Job: the middle gear of a side-brush drive in a robot vacuum. It takes the motion from a worm and passes it to the brush's gear. Each robot has two, so 200,000 a year.

It turns on a fixed 2 mm steel pin. Heights are from the worm's axis. The worm is acetal, single-start, module 0.5, pitch diameter 5 mm, crossing at right angles 8.5 mm from the pin. The brush gear is acetal with 30 teeth of module 0.5, cut with a profile shift of -0.3. It sits 10.5 mm from the pin, between 5.3 and 2.3 mm below the worm's axis, and is 15.7 mm across. Fixed faces at -5.8 and +1.7 mm limit the gear endways.

The motor runs at 7,250 rpm. A jammed brush loads its gear with 0.06 N m. Greased at assembly, never again.

The distances settle the teeth. From the worm, (8.5 - 2.5) x 2 / 0.5 gives 24. From the brush gear, 2 x 10.5 / 0.5 - 30 gives 12. Together they reduce 60:1, so the brush turns at 121 rpm.

Both toothings are one PA6 moulding, which runs well against the two acetal mates. The worm's lead angle is only atan(0.5 / 5) = 5.7°, so straight teeth will do at this load, and the wheel leaves its mould without turning.

Twelve plain teeth would be undercut. A shift of +0.3 prevents that and matches the brush gear's -0.3. With the brush jammed, the small gear carries 60 / 7.5 = 8 N, about 18 MPa at the tooth root.

The wheel is 3 mm wide, centred on the worm, and clears the brush gear below by 0.8 mm. The small gear extends to -5.7 mm. Overall length is 7.2 mm, so 0.3 mm of end play remains, with 0.2 mm on the pin.

The model, in build123d:

```python
"""Worm wheel. The origin is level with the worm."""

import math
from build123d import *

DRAFT = 1
FINE_DRAFT = 0.6  # ribs, bosses and bores
LEAD_IN = 0.3
RUNNING = 0.2  # moulded bearings, on the diameter
MODULE, SHIFT, BACKLASH, FACE = 0.5, 0.3, 0.12, 3  # shift and backlash in modules
PINION_TEETH = 12
WORM_WHEEL_TEETH = 24
GEAR_PIN_D = 2
BRUSH_BOX_HALF = 9.1
BRUSH_BOSS_H = 3.3


def tan(degrees):
    return math.tan(math.radians(degrees))


def polar(r, degrees, x=0, y=0):
    return x + r * math.cos(math.radians(degrees)), y + r * math.sin(math.radians(degrees))


ON_END = (Align.CENTER, Align.CENTER, Align.MIN)
CUT = Mode.SUBTRACT


def peg(d, z0, z1, draft=FINE_DRAFT, mode=Mode.ADD):
    """A round boss or hole."""
    with Locations(Location((0, 0, z0), (0 if z1 > z0 else 180, 0, 0))):
        if draft:
            Cone(d / 2, d / 2 - abs(z1 - z0) * tan(draft), abs(z1 - z0), align=ON_END, mode=mode)
        else:
            Cylinder(d / 2, abs(z1 - z0), align=ON_END, mode=mode)


def bore(d, z0, z1, draft=0):
    """A hole with a lead-in at z0."""
    peg(d, z0, z1, draft, CUT)
    peg(d + 2 * LEAD_IN, z0, z0 + math.copysign(2 * LEAD_IN, z1 - z0), 45, CUT)


def prism(outline, z0, z1, draft=DRAFT, mode=Mode.ADD):
    """A sketch, extruded."""
    solid = extrude(outline, abs(z1 - z0), dir=(0, 0, 1), taper=draft, mode=Mode.PRIVATE)
    add((solid if z1 > z0 else solid.mirror(Plane.XY)).moved(Pos(0, 0, z0)), mode=mode)


def gear_outline(teeth, shift=0, module=MODULE, cone=0, first=0):
    """Involute teeth, the first at that angle. With a pitch cone: a bevel gear's section through its pitch circle."""
    pressure, cone = math.radians(20), math.radians(cone)
    pitch = module * teeth / 2 / math.cos(cone)
    base, root, tip = pitch * math.cos(pressure), pitch - (1.25 - shift) * module, pitch + (1 + shift) * module
    half = module * (math.pi / 2 + 2 * shift * math.tan(pressure) - BACKLASH) / 2 / pitch + math.tan(pressure) - pressure

    def point(tooth, side, r):
        roll = math.acos(min(1, base / r))
        angle = math.degrees(half - math.tan(roll) + roll) / math.cos(cone)
        if cone:
            r = module * teeth / 2 / math.tan(cone) * math.tan(cone + math.atan((r - pitch) * math.tan(cone) / pitch))
        return polar(r, first + 360 * tooth / teeth + side * angle)

    start = base if base > root + 0.1 else root
    edges = []
    for k in range(teeth):
        for side in (-1, 1):
            edges.append(Edge.make_three_point_arc(*[point(k, side, r) for r in (start, (start + tip) / 2, tip)]))
            if start > root:
                edges.append(Edge.make_line(point(k, side, root), point(k, side, start)))
        edges += [Edge.make_line(point(k, -1, tip), point(k, 1, tip)), Edge.make_line(point(k, 1, root), point(k + 1, -1, root))]
    face = Face(Wire(edges))
    return face if face.normal_at().Z > 0 else -face


low = BRUSH_BOSS_H + 0.1 - BRUSH_BOX_HALF
with BuildPart() as wheel:
    prism(gear_outline(WORM_WHEEL_TEETH), -FACE / 2, FACE / 2, 0)
    prism(gear_outline(PINION_TEETH, SHIFT), low, -FACE / 2, 0)
    bore(GEAR_PIN_D + RUNNING, low, FACE / 2)

result = wheel.part
```
